- Stiffens the inner wall of an air shower's fan cabinet above its large panel opening. The wall is 1 mm stainless 304.
- Datum: the wall's back face, the opening's top edge and its centre line. The opening is 710 wide.
- The wall is held by the door columns at ±425 and ends at ±499. A cap closes the cabinet 268 above the opening.
- Nuts for the panel's screws stick out behind the wall up to 17 above the edge.
- A motor cable rises near one end, 28 behind the wall.
- Air at 430 Pa pushes the 710 x 1,140 panel into the passage with 350 N. About a quarter, 90 N, pulls on this edge.
- The wall's front is brushed and on view, so no screws through it.
- Surrounded by filtered air.
- Yearly need: 300.

Flat 1 mm sheet has almost no stiffness across an 850 mm span, and the panel's gasket depends on this edge staying straight. A folded angle behind it supplies the depth.

The rib is 20 x 20, laser-cut from 1.0 mm stainless 304 with one bend. One leg lies on the wall for spot welds, which need no holes in the visible face. The other stands 20 into the cabinet and does the bending work. Carrying the 90 N alone, the angle has a moment of 90 x 850 / 8 = 9.6 N m, and over about 106 mm³ that is 90 MPa. The wall it is welded to helps.

It is 940 long, so each end runs 45 past the column that holds the wall, and the load ends there instead of in loose sheet.

The standing leg stops 8 short of the motor cable. Set 25 above the opening, the rib clears the nuts by 8.

CAD program (CadQuery, mm):

```python
"""Wall rib. z = 0 is the wall's back face, and the cabinet lies toward -z. y points up, from 25 above the opening's top edge."""

import cadquery as cq

T = 1
RIB = 20
WALL_RIB_L = 940

length = WALL_RIB_L
foot = RIB
leg = RIB
t = T

# Section of bent sheet: the inside radius is t
result = (
    cq.Workplane("YZ")
    .moveTo(foot, 0)
    .lineTo(2 * t, 0)
    .tangentArcPoint((0, -2 * t), relative=False)
    .lineTo(0, -leg)
    .lineTo(t, -leg)
    .lineTo(t, -2 * t)
    .tangentArcPoint((2 * t, -t), relative=False)
    .lineTo(foot, -t)
    .close()
    .extrude(length / 2, both=True)
)
```
